The operator panel on the carrier's nose leans back 20 degrees in a recess, and it needs something to be screwed to. The recess is 384 mm wide between its cheeks. At the bottom your part meets the inside of the front skin. At the top it meets the nose's top plate, 118.1 mm higher and 43.0 mm further back.

The panel is 380 × 123 mm, centred on your part and lying flat on it, with M4 screws at ±182 and ±55 mm from the middle. They are driven from the front; nobody can hold a nut behind. Switches, lamps and a display stick out of the panel's back. They need a clear area of ±160 mm sideways, 51 mm above the middle and 42 mm below it, and the panel must come off forward with all of them attached.

Loads are fingers on buttons. Indoors, painted white with the nose. We need 60 a year.

What is needed is a flat frame, laser-cut from the nose's own 1.9 mm DC01 sheet so that it welds easily to skin, cheeks and top plate. The recess sets its outline: 384 mm wide and √(118.1² + 43.0²) = 125.7 mm high.

The window is 336 × 106 mm. It passes everything on the panel's back, with 8 mm spare at each side and 2 mm at the top, so the panel comes out forward in one piece. That leaves side borders of 24 mm, where the screws sit, and about 10 mm above and below.

1.9 mm is too thin for a good M4 thread, and no one can reach behind. The four 5.4 mm holes therefore take clinch nuts, pressed in from the back. They are drilled, because a clinch nut needs a clean round hole, and masked when the nose is painted.

CAD program (FreeCAD, mm):

```python
"""Panel seat."""

import math

import FreeCAD as App
import Part
from FreeCAD import Vector

HEIGHT = 400
SIDES = (1, -1)  # left, right
SKIN = 1.9
NOSE_TOP_Z = HEIGHT - SKIN
RECESS_W = 384
RECESS_Z = 280
PANEL_TILT = 20
RECESS_DEPTH = (NOSE_TOP_Z - RECESS_Z) * math.tan(math.radians(PANEL_TILT))
SEAT_H = math.hypot(NOSE_TOP_Z - RECESS_Z, RECESS_DEPTH)
SEAT_WINDOW = (336, 106)
PANEL_SCREWS = [(s * 182, v) for s in SIDES for v in (55, -55)]
CLINCH_HOLE = 5.4


def plate(width, height):
    """Plate of skin thickness, centred, with its top at z = 0."""
    return Part.makeBox(width, height, SKIN, Vector(-width / 2, -height / 2, -SKIN))


def holes(points, diameter):
    """Round holes through the skin."""
    return [Part.makeCylinder(diameter / 2, SKIN, Vector(x, y, -SKIN)) for x, y in points]


window = plate(*SEAT_WINDOW)
corners = [e for e in window.Edges if abs(e.CenterOfMass.z + SKIN / 2) < 1e-6]
window = window.makeFillet(5, corners)

seat = plate(RECESS_W, SEAT_H).cut([window] + holes(PANEL_SCREWS, CLINCH_HOLE))

result = seat
Part.show(result)
```
